A robot's hand tilts between a reducer on one side and a stub on the other. I need the stub, which also carries a drive shaft through its middle. The datum is the end face of the wrist's barrel, plus outwards.

The barrel has a 62 H7 bore and four M4 threads on a 73 mm circle at 45°. At its mouth the bore is recessed to 64.4 mm, 2 mm deep, for an O-ring 62 × 1.5 that seals the joint. From 13 mm inside, a turning gear leaves only a 48 mm circle free. The swinging case starts at +10 mm. Its seal (40 mm bore) lies at +11 to +15 and its ball bearing, 40 × 52 × 7, at +16 to +23. The drive shaft runs at up to 1,700 rpm in two 12 × 28 × 8 bearings, at −17 to −9 and +15 to +23, with a 16 mm sleeve between them.

Take 3.5 kN across the outer bearing. It's greased inside and splashed outside. Volume is 1,200 a year.

All the interfaces are round and share one axis, so this is a turned piece, 40 mm long, in C45. Steel keeps the bearing seat firm with little wall: between the 40 mm seat outside and the 28 mm seat inside there are 6 mm.

A 62 mm pilot, 12 mm long, takes the side load in the barrel. The 2 mm next to the flange carry the O-ring. Beyond it only a 34 mm nose goes on, which clears the gear and still holds the inner bearing. The bore narrows to 23 mm between the two bearings and so gives each a shoulder.

The flange is 84 mm across and 8 mm thick, which leaves 2 mm to the swinging case. Screw heads mustn't stand out there, so four M4 screws lie in counterbores 4.5 mm deep.

The outer bearing's middle is 11.5 mm from the flange: 3,500 × 11.5 = 40 N m. On a 40 mm stub with a 23 mm bore that is 7 MPa. Only the flange's rim and outer face are painted. The face on the barrel, the screws' seats, the seal's track, the fits and all that lies in grease stay bare.

CAD program (CadQuery, mm):

```python
"""Trunnion. z = 0 is the nose's inner end; the barrel's end face, the brief's datum, lies at z = 17, and +z points outwards."""

import cadquery as cq

LEAD_IN = 0.5

nose = cq.Workplane("XY").circle(34 / 2).extrude(5)
barrel = cq.Workplane("XY", origin=(0, 0, 5)).circle(61.98 / 2).extrude(12).faces("<Z").chamfer(LEAD_IN)
flange = cq.Workplane("XY", origin=(0, 0, 17)).circle(84 / 2).extrude(8).faces("<Z or >Z").chamfer(LEAD_IN)
spigot = cq.Workplane("XY", origin=(0, 0, 25)).circle(40.01 / 2).extrude(15)

piece = nose.union(barrel).union(flange).union(spigot)

# the bore, wider at both ends
piece = (
    piece
    .cut(cq.Workplane("XY").circle(23 / 2).extrude(40))
    .cut(cq.Workplane("XY").circle(27.99 / 2).extrude(8))
    .cut(cq.Workplane("XY", origin=(0, 0, 32)).circle(27.99 / 2).extrude(8))
)
piece = piece.edges("%CIRCLE").edges(cq.selectors.RadiusNthSelector(0)).chamfer(LEAD_IN)
piece = piece.faces("<Z or >Z").edges().chamfer(LEAD_IN)

# counterbored screw holes in the flange
TRUNNION_SCREWS = (
    cq.Workplane("XY", origin=(0, 0, 16.5))
    .polarArray(73 / 2, 45, 360, 4)
    .circle(4.5 / 2)
    .extrude(9)
    .union(
        cq.Workplane("XY", origin=(0, 0, 20.5))
        .polarArray(73 / 2, 45, 360, 4)
        .circle(8 / 2)
        .extrude(5)
    )
)

result = piece.cut(TRUNNION_SCREWS)
```
